A glass cutter's head slides and swivels on this fixed stem, which also feeds it oil. Distances run forward from the nose's front face, head at rest.

- Nose: 4.5 H7 bore, 9 mm deep behind the face, entered from behind through 4.7 mm; must hold and seal.
- Head bores: 4.5 mm from 2.5 to 11; 4.3 mm to 16.5; 3 mm to 25.2; then a 118° cone (a drill's point) to 2 mm at 25.5. After sliding back 2 mm, this cone lands on the stem.
- Spring: 4 mm outside, 3.2 mm inside, 6.5 mm long, its front end at 16.5.
- Head's screw point: 1.4 mm across, centred at 7.0, reaching to 1.5 mm from the axis. It must retain and centre the head at rest, and allow 15 to 20° each way when pressed.
- Wick: soft 1.5 mm cord, packed tight.
- 44 N, leaning 30°, on a wheel centred at 26.5 when pressed, 1.5 mm off axis.
- 200,000 a year.

A long, stepped, hollow piece with sliding fits suits turning from drawn brass tube, which runs well against the head. The 1.2 mm bore packs the wick.

The rear seat is 4.53 mm over 9 mm, a press fit in the nose. Ahead of it the barrel is 4.42 mm and the spout 2.92 mm, each 0.08 mm under its bore. Their shoulder at 10 mm seats the spring. The barrel tapers over its last 2 mm because, when pressed, it enters the head's 4.3 mm bore.

The spout ends at 23.5 mm in a 118° cone that meets the head's cone after 2 mm. Its root sees about 150 MPa at 44 N and 30°, half of what hard brass takes.

A notch milled to 1 mm from the axis leaves 0.4 mm over the bore. At 2.6 mm wide it gives 17.6° each way, and its V front end at 7.7 mm centres and retains the screw point.

The model, in CadQuery:

```python
"""Stem."""

from math import radians, tan
import cadquery as cq

BORE_D = 4.5
GUIDE_D, GUIDE_L = 3, 23  # runs on the spout close to the wheel; pressed, its cone pivots on the spout's tip
OILWAY_D = 2
SCREW_Z = 4.5
NECK_L, STROKE = 2.5, 2  # pressed, the head stays clear of the nose
BARREL_L, BARREL_LEAD = 10, 2
STEM_BORE, STEM_PLAY = 1.2, 0.08
STEM_SEAT_L, STEM_TIGHT, STEM_LEAD = 9, 0.03, 0.8  # pressed oiled into the nose from behind, up to its mouth
NOTCH_W, NOTCH_FLOOR, NOTCH_R = 2.6, 1, 0.75  # its side walls limit the swivel; its V end keeps the head on and centres it
DOG_D = 1.4
DOG_GAP = 0.5
EDGE = 0.2
DRILL_POINT = tan(radians(31)) / 2  # of a drill's diameter
BARREL_D, SPOUT_D = BORE_D - STEM_PLAY, GUIDE_D - STEM_PLAY
STEM_L = NECK_L - STROKE + GUIDE_L


def stem_outline():
    """Diameters and heights, from the pivot cone over spout, barrel and seat to the rear end."""
    pivot, seat = SPOUT_D - 2 * EDGE, BORE_D + STEM_TIGHT
    cone = STEM_L - (pivot - OILWAY_D) * DRILL_POINT
    return [(OILWAY_D, STEM_L), (pivot, cone), (SPOUT_D, cone - STEM_LEAD), (SPOUT_D, BARREL_L),
            (BARREL_D - 2 * EDGE, BARREL_L), (BARREL_D, BARREL_L - BARREL_LEAD), (BARREL_D, EDGE), (seat, 0), (seat, -STEM_SEAT_L)]


def notch_centres():
    """The centres of the notch's round corners, across and along the stem; the first is the root of the V."""
    side, front = NOTCH_W / 2 - NOTCH_R, NECK_L + SCREW_Z + DOG_D / 2 - NOTCH_R
    rear = front - STROKE - DOG_GAP
    return [(0, front), (-side, front - side), (-side, rear), (side, rear), (side, front - side)]


notch = (
    cq.Workplane("YZ")
    .workplane(offset=NOTCH_FLOOR)
    .polyline(notch_centres())
    .close()
    .offset2D(NOTCH_R)
    .extrude(BORE_D)
)

stem = (
    cq.Workplane("XZ")
    .polyline([(0, -STEM_SEAT_L), (0, STEM_L), *[(d / 2, z) for d, z in stem_outline()]])
    .close()
    .revolve(360, (0, 0, 0), (0, 1, 0))
    .faces("<Z")
    .workplane()
    .hole(STEM_BORE)
    .cut(notch)
)

result = stem
```
